In a swing-out centrifuge, each plate carrier hangs in a notch of the rotor on two pins, one in each side wall. Design the pin.

- Its axis passes 88 mm from the spindle, and the notch's wall stands 80 mm aside of the spindle. Measure along the pin from that wall.
- The rotor is 7075-T6 with an 18.00 mm bore for the pin. On its thinner side the bore breaks out of the round rim 23.7 mm deep.
- The carrier's aluminium post has an open groove, 22.2 mm wide with a round end, from 1 to 8 mm in front of the wall. It is lifted off by hand and swings through 90° and back every run.
- At 4,000 rpm (419 rad/s) the carrier pulls each of its two pins outward with 9.4 kN, square to the pin.
- The pin must stay tight in steam at 121 °C.
- 8,000 a year, four to a rotor.

The carrier rubs on the pin every run, so I turn it from 420 stainless, harden it and grind it.

The 22 mm journal is 7.7 mm long and stops 0.3 mm short of the groove's floor. The shank measures 18.03 mm. At 121 °C the aluminium outgrows the steel by about 0.024 mm, which leaves 0.006 mm of grip. Chilling the pin and warming the rotor lets it slide in from the notch. At speed its own 62 g then presses the shoulder against the wall with 0.062 x 0.085 x 419² = 0.9 kN.

The shank is 20 mm long, so it ends before the bore's thin edge. Its 17.6 mm of full diameter presses the seat's edge with 9,400 / (18 x 17.6) x (1 + 6 x 14.65 / 17.6) = 178 MPa, under half the rotor's yield.

A 17.6 mm neck lets the grinding wheel run out. It bends at 9,400 x 5.25 / 535 = 92 MPa. Its 1 mm root radius eases the corner, but needs a 0.8 mm chamfer on the bore, which the rotor as drawn lacks.

CAD program (build123d, mm):

```python
"""Pivot pin. Ground to suit its gauged bore, chilled, and slid into the warmed rotor from the notch, so that the field drives its shoulder home"""

from build123d import *

PIN_D = 18.03
PIN_L = 20
JOURNAL_D = 22
JOURNAL_L = 7.7
PIN_RELIEF = (17.6, 1.2, 1)
PIN_LEAD = 0.6


def outline(*corners):
    """A face through corners (x, y) or (x, y, radius)."""
    with BuildSketch() as sketch:
        with BuildLine():
            Polyline(*[c[:2] for c in corners], close=True)
        make_face()
        for x, y, r in (c for c in corners if len(c) == 3):
            fillet(sketch.vertices().sort_by_distance((x, y, 0))[0], r)
    face = sketch.face()
    return face if face.normal_at().Z > 0 else -face


def turned(*corners):
    """A section (r, z) revolved about z."""
    with BuildPart() as part:
        with BuildSketch(Plane.XZ):
            add(outline(*corners))
        revolve()
    return part.part


(neck, w, root), r, journal = PIN_RELIEF, PIN_D / 2, JOURNAL_D / 2

result = turned((0, -JOURNAL_L), (journal - PIN_LEAD, -JOURNAL_L), (journal, PIN_LEAD - JOURNAL_L), (journal, 0), (neck / 2, 0, root), (neck / 2, w), (r, w + PIN_LEAD),
              (r, PIN_L - PIN_LEAD), (r - PIN_LEAD, PIN_L), (0, PIN_L))
```
